A container-type drone dock has a closed end wall between two horizontal steel rails, built up from upright strips.

- The rails' facing sides are 2,275 mm apart. Each rail is 150 mm deep from outside to inside.
- Seven equal strips fill the 2,114 mm between two corner posts.
- The wall stays behind the rails' outer face and within 60 mm of it. Some of the strips get an inner lining, 40 mm thick, glued flat against their inside.
- Storm wind presses or sucks with 0.56 kN/m². The strip is held at top and bottom only.
- Outdoors all year. Seams must be watertight.
- 360 a year.

Seven strips in 2,114 mm make each 302 mm wide. Wind gives 0.56 × 0.302 = 0.17 kN/m, and over 2,275 mm a moment of 110 N m. A flat 1.5 mm sheet would see about 970 MPa.

So each strip is folded into one trapezoid wave, 45 mm deep. Its section modulus is about 8,500 mm³, and the stress drops to 13 MPa with 1.4 mm of bow.

It is S235, cut by laser and folded on the brake with four bends of 3 mm inside radius. The wave starts and ends in the middle of an outer flat, so neighbours meet flat edge to flat edge and the weld is easy to reach from outside. The inner flat is about 106 mm wide between its bends and gives the lining's glue a broad seat. The strip is painted after welding.

The part in FreeCAD (millimetres):

```python
"""End wall panel. y points into the dock from the middle of the outer flats' sheet, which lies 5 mm behind the rails' outer face; z = 0 is midway between the rails."""

import math
import FreeCAD as App
import Part
from FreeCAD import Vector

BODY_W = 2438
CASTING = (178, 162, 118)  # ISO 1161 corner fitting
FLOOR = 150
ROOF = 2575
END_RAIL = (150, 150, 3)
END_RAIL_L = BODY_W - 2 * CASTING[1]
WALL_T = 1.5
END_WAVE = (END_RAIL_L / 7, 45, 42)
END_WALL_H = ROOF - END_RAIL[1] - FLOOR
SIDES = (-1, 1)


def both(size, middle=0):
    return middle - size / 2, middle + size / 2


def outline(corners):
    """A face through corners (u, v, radius)."""
    points = [Vector(u, v, 0) for u, v, radius in corners]
    bends = []
    for k, p in enumerate(points):
        radius = corners[k][2]
        if not radius:
            bends.append((p,))
            continue
        back = (points[k - 1] - p).normalize()
        ahead = (points[(k + 1) % len(points)] - p).normalize()
        half = back.getAngle(ahead) / 2
        reach = radius / math.tan(half)
        middle = p + (back + ahead).normalize() * (radius / math.sin(half) - radius)
        bends.append((p + back * reach, middle, p + ahead * reach))
    edges = []
    for bend, following in zip(bends, bends[1:] + bends[:1]):
        if len(bend) == 3:
            edges.append(Part.Arc(*bend).toShape())
        edges.append(Part.LineSegment(bend[-1], following[0]).toShape())
    return Part.Face(Part.Wire(edges))


def prism(corners, span):
    face = outline(corners)
    face.translate(Vector(0, 0, span[0]))
    return face.extrude(Vector(0, 0, span[1] - span[0]))


def fold(line, t, radius):
    """Corners of a sheet of thickness t along its middle line, bent with this inside radius."""
    points = [Vector(u, v, 0) for u, v in line]
    ways = [(b - a).normalize() for a, b in zip(points, points[1:])]
    faces = []
    for side in SIDES:
        face = []
        for k, p in enumerate(points):
            before, after = ways[max(k - 1, 0)], ways[min(k, len(ways) - 1)]
            mitre = Vector(-before.y - after.y, before.x + after.x, 0) * (1 / (1 + before.dot(after)))
            q, turn = p + mitre * (side * t / 2), before.cross(after).z * side
            face.append((q.x, q.y, 0 if abs(turn) < 1e-6 else radius if turn > 0 else radius + t))
        faces.append(face)
    return faces[0] + faces[1][::-1]


def wave(pitch, depth, run, start, end, crest=0):
    """Middle line of a trapezoid corrugation from start to end; the outer flats lie at v = 0, one of them about crest."""
    flat = pitch / 2 - run
    steps = ((flat / 2, 0), (flat / 2 + run, depth), (pitch - flat / 2 - run, depth), (pitch - flat / 2, 0))
    corners = [(crest + k * pitch + u, v) for k in range(-12, 12) for u, v in steps if start < crest + k * pitch + u < end]
    return [(start, corners[0][1]), *corners, (end, corners[-1][1])]


panel = prism(fold(wave(*END_WAVE, 0, END_WAVE[0]), WALL_T, 3), both(END_WALL_H))

result = panel
Part.show(result)
```
